- Job: keep a ball bearing from being pushed out of its housing in a robot's hand.
- Bearing: 25 × 47 × 12 mm, sealed. Its end face lies flush with the housing's seat. The outer ring begins at about 39 mm diameter; the inner ring and shaft turn.
- Housing: a machined seat 76 mm across, concentric with the bearing, with four M5 threads, 11 mm deep, on a 60 mm circle.
- Room: 18 mm from the seat to the next turning part, screw heads included.
- Load: up to 800 N along the axis, from a bevel gear, in both turning directions of the drive.
- Surroundings: a closed space inside the hand.

The part is one of many small ones in the wrist. It is fitted once and rarely removed. The yearly quantity is 600.

The retainer may touch only the outer ring. A 41 mm bore leaves about 1 mm to where that ring begins, and a bearing face from 41 mm out to the ring's chamfer near 46 mm. The turning inner ring stays well clear.

Outside, 73 mm fits the 76 mm seat with 1.5 mm all round and leaves metal beyond the 5.5 mm screw holes. The four screws share 800 N, which is 200 N each.

A flat ring is enough, since the bearing is flush with its seat and no step is needed. It is laser cut from 3 mm S235 and tumbled, which takes off burrs that could otherwise get into the bearing. With M5 cap heads 5 mm high, the stack stands 8 mm above the seat, inside the 18 mm of room. Turning it from bar would waste most of the metal. It is blackened, which is enough in a closed space.

CAD program (build123d, mm):

```python
"""Bearing retainer."""

import math
from build123d import *

Z = Vector(0, 0, 1)
PITCH = {3: 0.5, 4: 0.7, 5: 0.8, 6: 1, 8: 1.25, 10: 1.5, 12: 1.75, 16: 2, 20: 2.5, 24: 3}
CLEAR = {3: 3.4, 4: 4.5, 5: 5.5, 6: 6.6, 8: 9, 10: 11, 12: 13.5, 16: 17.5, 24: 26}
CHAMFER_SLOPE, WINDOW_R = math.tan(math.radians(30)), 5  # the lead-in of a milled bore; the corners of a milled window


def ring(centre, circle, angles, start=0):
    """Places on a bolt circle: so many, evenly spaced, or at the angles given."""
    angles = [start + 360 * k / angles for k in range(angles)] if isinstance(angles, int) else angles
    return [centre * Pos(circle / 2 * math.cos(math.radians(a)), circle / 2 * math.sin(math.radians(a))) for a in angles]


def outline(corners, radius=0):
    """A polygon with its corners rounded to that radius, or to their own third number."""
    with BuildSketch() as flat:
        Polygon(*[corner[:2] for corner in corners], align=None)
        for corner in corners:
            if size := (*corner, radius)[2]:
                fillet(flat.vertices().sort_by_distance(corner[:2])[0], size)
    return flat.sketch


def revolved(points, at=Pos(), radius=0):
    """A solid of revolution from (r, z) corners; radius rounds those that lie off the axis and have no third number."""
    with BuildPart() as solid:
        with BuildSketch(Plane.XZ):
            add(outline([p if p[0] else (*p, 0) for p in points], radius))
        revolve(axis=Axis.Z)
    return at * solid.part


def disc(d, z0, z1, at=Pos()):
    return at * Solid.make_cylinder(d / 2, z1 - z0, Plane.XY.offset(z0))


def block(x0, x1, y0, y1, z0, z1):
    return Solid.make_box(x1 - x0, y1 - y0, z1 - z0, Plane((x0, y0, z0)))


def oval(x0, r0, x1, r1):
    """Two circles on the x axis and the tangents between them."""
    s = (r0 - r1) / (x1 - x0)
    c = math.sqrt(1 - s * s)
    a, b, d, e = (x0 + r0 * s, -r0 * c), (x1 + r1 * s, -r1 * c), (x1 + r1 * s, r1 * c), (x0 + r0 * s, r0 * c)
    with BuildSketch() as flat:
        with BuildLine():
            Line(a, b)
            ThreePointArc(b, (x1 + r1, 0), d)
            Line(d, e)
            ThreePointArc(e, (x0 - r0, 0), a)
        make_face()
    return flat.sketch.face()


def cutter(cut):
    """The room that one feature takes."""
    r = cut.d / 2
    if cut.kind in ("face", "bore"):
        return disc(cut.d, 0, cut.depth)
    if cut.kind == "spigot":
        return disc(cut.span, 0, cut.depth).cut(disc(cut.d, 0, cut.depth))
    if cut.kind == "flat":
        return block(-cut.span / 2, cut.span / 2, -r, r, 0, cut.depth)
    if cut.kind == "keyseat":
        return Solid.extrude(oval(r - cut.span / 2, r, cut.span / 2 - r, r), Z * cut.depth)
    if cut.kind == "window":
        return Solid.extrude(outline([(-cut.span / 2, -r), (cut.span / 2, -r), (cut.span / 2, r), (-cut.span / 2, r)], WINDOW_R).face(), -Z * cut.depth)
    if cut.kind == "chamfer":
        return revolved([(0, -cut.depth - 1), (r - CHAMFER_SLOPE, -cut.depth - 1), (r + cut.depth * CHAMFER_SLOPE, 0), (0, 0)])
    if cut.sink:
        return revolved([(0, 0), (0, -cut.depth), (r, -cut.depth), (r, r - cut.sink / 2), (cut.sink / 2, 0)])
    if cut.through:
        return disc(cut.d, -cut.depth, 0)
    if cut.kind == "drill":
        return revolved([(0, 0), (0, -cut.depth - cut.tip * cut.d), (r, -cut.depth), (r, 0)])
    core, deep = pilot(cut)
    return revolved([(0, 0), (0, -deep - cut.tip * core), (core / 2, -deep), (core / 2, -cut.depth), (r, -cut.depth), (r, 0)])


def pilot(cut):
    """Diameter and depth of the drill that goes before a tap or reamer."""
    return (round(cut.d - PITCH[cut.d], 1), cut.depth + 2.5 * PITCH[cut.d]) if cut.kind == "tap" else (cut.d - 0.3, cut.depth + 1.5)


def machine(cuts):
    """Takes the features out of the part that is being built."""
    if cuts:
        add([place * room for cut in cuts for room in [cutter(cut)] for place in cut.places], mode=Mode.SUBTRACT)


RETAINER_SCREWS = ring(Pos(), 60, 4, 45)
RETAINER_T = 3


def retainer_outline():
    with BuildSketch() as flat:
        Circle(36.5)
        Circle(20.5, mode=Mode.SUBTRACT)
        with Locations(RETAINER_SCREWS):
            Circle(CLEAR[5] / 2, mode=Mode.SUBTRACT)
    return flat.sketch


sketch = retainer_outline()
thickness = RETAINER_T
cuts = ()

with BuildPart() as piece:
    extrude(sketch, thickness, dir=Z)
    machine(cuts)

result = piece.part
```
